- Return wheel at the foot of a vertical toothed-belt drive. The belt comes down, turns 180 degrees and goes back up.
- Belt: 25 mm wide, 5 mm tooth pitch, teeth 2.1 mm high and inward. The driving pulley, 2.8 m above, measures 46.6 mm over its teeth, and the two strands should run parallel within 0.1 degree.
- It turns on two ball bearings, 20 x 32 x 7 mm, on a fixed 20 mm sleeve. Their outer faces are 30 mm apart, and the belt's middle lies 15 mm from either face.
- Shoulder and circlip on the sleeve hold only the inner rings. The wheel must keep the outer rings apart.
- Radial load up to 3.6 kN at peak drive force; about 200 rpm.
- Dry, inside a closed column.
- Yearly need: 40.

Two things matter here: the belt must stay on, and the bearings must sit in line. At 40 a year I turn it from 6061-T6 bar in two chuckings.

The running face is plain and 42.4 mm across. The belt's teeth ride on it, so it is smaller than the driving pulley by twice their height, and the strands run parallel. At 46.6 mm, like the driving pulley, each strand would stand 2.1 mm further out here than at the top, a lean of 0.04 degrees. Rims 1.5 mm thick and 51 mm across leave 27 mm for the 25 mm belt, and stand 4.3 mm above the face. With its teeth the belt is 3.6 mm thick, so the rims stand 0.7 mm over its back. Above a face of 46.6 mm they would stand only 2.2 mm, 1.4 mm short of the belt's back, and it could climb off.

Each end has a bearing seat of 31.98 mm, 7 mm deep, which gives a 0.02 mm press on the outer ring. Between the seats the bore narrows to 28.5 mm. Its shoulders keep the outer rings 16 mm apart, so no loose spacer is needed. The wall between seat and running face is 5.2 mm, ample for 1.8 kN per bearing. Small chamfers lead the bearings in.

The part in OpenSCAD (millimetres):

```openscad
// Idler.

$fn = 96;

PRESS = 0.02;

BEARING_6804_D = 32;
BEARING_6804_W = 7;

// HTD 5M
PULLEY_D = 46.6;
PULLEY_FLANGE = 51;
PULLEY_LIP = 1.5;
PULLEY_W = 30;

HUB_BORE = 28.5;
BELT_TOOTH = 2.1;  // height of the belt's teeth, which ride on the plain running face

seat = BEARING_6804_D - PRESS;
w = BEARING_6804_W;
face = PULLEY_D - 2 * BELT_TOOTH;  // keeps the strands parallel, and the belt's back below the rims

// A body of revolution about z, from [diameter, z] corners.
module turned(profile) {
    rotate_extrude()
        polygon([for (c = profile) [c[0] / 2, c[1]]]);
}

turned([
    [seat + 0.6, 0],
    [PULLEY_FLANGE, 0],
    [PULLEY_FLANGE, PULLEY_LIP],
    [face, PULLEY_LIP],
    [face, PULLEY_W - PULLEY_LIP],
    [PULLEY_FLANGE, PULLEY_W - PULLEY_LIP],
    [PULLEY_FLANGE, PULLEY_W],
    [seat + 0.6, PULLEY_W],
    [seat, PULLEY_W - 0.3],
    [seat, PULLEY_W - w],
    [HUB_BORE, PULLEY_W - w],
    [HUB_BORE, w],
    [seat, w],
    [seat, 0.3]
]);
```
